- Catches the rear clip of a detachable left wing on a small drone's foam body, and lets it go when the wing is pulled by hand.
- Datum, mm: x left from the centre line, y aft from the nose, z up from the ground.
- Wing clip: 2.6 thick, thinned to 1.2 at its tips, 9 wide, two sprung prongs with 0.75 barbs on their outer edges. A 50° ramp on each barb lets it slip out of the catch. It arrives along a line swept back 15° and catches at (79.3, 286.8, 20.6). The wing may be 1° off, turned about its spar, which lies 97 ahead of the clip.
- Foam body: meets the lock along (84.5, 267.5), (83.5, 268), (59.5, 304).
- Wing's joint face: (84.5, 267.5), (84.5, 290), (70.5, 308.5).
- A 4 mm square tube turns on the line through (86.9, 273.8, 21.6), also swept 15°, and passes through.
- Top and underside continue the wing's skin, about 10 apart at the clip.
- Pull: up to 19 N. Outdoor use, dust.
- 300 a year.

The lock needs a crisp internal catch inside a block shaped like the wing, which foam cannot hold. PA12 powder printing makes the hollow behind the catch without a mould slide. It is built flat, so the catch lies along the layers.

The slot is 9.3 mm wide and 3.1 mm high at the catch. It flares by 12° above and below to about 5.4 mm at the joint face. A wing 1° off brings the clip in 1.7 mm too high or too low; its 1.2 mm tip has about 2 mm each way there, so it still finds the slot. Behind the catch the room widens to 12 mm and the prongs spring out. Each barb then overlaps the edge by 0.6 mm, and its ramp rides on that edge until it slips out. The lip that holds it is about 4 mm deep: 19 N over 2 x 4 x 2.6 mm² is 0.9 MPa in shear, low for this nylon. The edge itself bears on a line only, and will wear round with use.

A 6.8 mm bore lets the square tube turn freely, as its diagonal is 5.7 mm. About 5 mm of material stays between bore and clip room. The block takes the wing's own section, so no step shows in the airflow.

The model, in build123d:

```python
"""Left rear lock."""

import functools
import math
from build123d import *

JOINT_X, TIP_X = 84.5, 420
ROOT_LE, ROOT_TE, ROOT_UP, ROOT_DOWN = (68.5, 29), (324.5, 20.3), 23.5, 11
TIP_LE, TIP_TE, TIP_UP, TIP_DOWN = (220.5, 27), (397, 20.3), 15.5, 6.5
TE_THICK = 2.6
AIRFOIL = [(0.01, 0.28, 0.4), (0.035, 0.55, 0.7), (0.08, 0.78, 0.93), (0.14, 0.93, 1), (0.23, 1, 0.98), (0.35, 0.95, 0.94),
           (0.5, 0.76, 0.88), (0.65, 0.48, 0.8), (0.8, 0.22, 0.52), (0.9, 0.09, 0.27), (1, 0, 0)]
JOINT = [(112, 74.5), (JOINT_X, 101), (JOINT_X, 290), (70.5, 308.5)]       # the wing joint in plan
SWEEP, HINGE_Y, HINGE_Z = 15, 250.5, 21.6
TUBE_WAY = 6.8
CHANNEL_U = (90, 178)
TAIL_Y = 304
REAR_LOCK = [(JOINT_X, 267.5), (83.5, 268), (59.5, TAIL_Y)]
TAIL_CORNER = (65, TAIL_Y)
CLIPS = [(45.5, -178, 6.6), (86, 14.5, -1)]                                  # u, v, w of each catch
CLIP_W = 9
CLIP_T = 2.6
LOCK_FLARE = 12
STUB = [(113, 113, 0, 0, 0), (81, JOINT_X, 14, 0, 0), (58, JOINT_X, 16.5, -19, 4)]
COS, SIN = math.cos(math.radians(SWEEP)), math.sin(math.radians(SWEEP))


def mix(a, b, share):
    return a + (b - a) * share


def swept(u, v=0, w=0, side=1):
    """A point by its place along, behind and above the hinge line."""
    return side * (u * COS - v * SIN), HINGE_Y + u * SIN + v * COS, HINGE_Z + w


def outboard(u, v=0, w=0, side=1):
    """A place with X outboard along the hinge line and Z up."""
    return Location(swept(u, v, w, side), (0, 0, 90 - side * (90 - SWEEP)))


def leftward(outline):
    """The outline running counter-clockwise, so that its face looks along its plane's normal."""
    area = sum(a[0] * b[1] - a[1] * b[0] for a, b in zip(outline, [*outline[1:], outline[0]]))
    return outline if area > 0 else outline[::-1]


def station(x):
    """The wing's section at x: leading edge, trailing edge, cant, heights over and under the chord."""
    share = (x - JOINT_X) / (TIP_X - JOINT_X)
    le, te = ((x, *(mix(a, b, share) for a, b in zip(root, tip))) for root, tip in ((ROOT_LE, TIP_LE), (ROOT_TE, TIP_TE)))
    return le, te, 0, mix(ROOT_UP, TIP_UP, share), mix(ROOT_DOWN, TIP_DOWN, share)


def airfoil(le, te, cant, up, down, fore=0, aft=0):
    """One section; fore and aft stretch its first and its last fifth."""
    le, te = Vector(le), Vector(te)
    normal = Vector(0, 0, 1).rotate(Axis.Y, -cant)

    def spot(s, height):
        return mix(le, te, s) + normal * height + (te - le).normalized() * (aft * max(0, 5 * s - 4) - fore * max(0, 1 - 5 * s) ** 2)

    top = [spot(s, up * a + TE_THICK / 2 * s ** 0.5) for s, a, _ in AIRFOIL]
    low = [spot(s, -down * b - TE_THICK / 2 * s ** 0.5) for s, _, b in AIRFOIL]
    run = [s ** 0.5 + s for s, _, _ in AIRFOIL]
    curve = Edge.make_spline([*top[::-1], spot(0, 0), *low], parameters=[*(-r for r in run[::-1]), 0, *(0.8 * r for r in run)])
    return Wire([curve, Edge.make_line(low[-1], top[-1])])


@functools.cache
def stubs():
    """The wing's section carried through the body, with the strakes at its front."""
    sections = []
    for side, rows in ((1, STUB), (-1, STUB[::-1])):
        for x, like, fore, aft, deeper in rows:
            le, te, cant, up, down = station(like)
            sections.append(airfoil((side * x, *le[1:]), (side * x, *te[1:]), cant, up, down + deeper, fore, aft))
    return Solid.make_loft(sections, ruled=True)


def lock(outline, clip):
    """A block of the body's own section, with the flared slot and the catch for one clip."""
    slot, place = CLIP_T / 2 + 0.25, outboard(*clip)
    mouth = slot + 10 * math.tan(math.radians(LOCK_FLARE))
    with BuildPart() as block:
        with BuildSketch():
            Polygon(*leftward(outline), align=None)
        extrude(amount=70)
        add(stubs(), mode=Mode.INTERSECT)
        with BuildSketch(Plane(place * Rot(90, 0, 0))):
            Polygon((-1, -slot), (0, -slot), (10, -mouth), (10, mouth), (0, slot), (-1, slot), align=None)
        extrude(amount=CLIP_W / 2 + 0.15, both=True, mode=Mode.SUBTRACT)
        with Locations(place * Pos(-10, 0, 0)):
            Box(20, CLIP_W + 3, 2 * slot, mode=Mode.SUBTRACT)
        with Locations(outboard(CHANNEL_U[0]) * Rot(0, 90, 0)):
            Cylinder(TUBE_WAY / 2, 30, mode=Mode.SUBTRACT)
    return block.part


@functools.cache
def make_left_rear_lock():
    return lock([*REAR_LOCK, TAIL_CORNER, JOINT[3], JOINT[2]], CLIPS[1])


result = make_left_rear_lock()
```
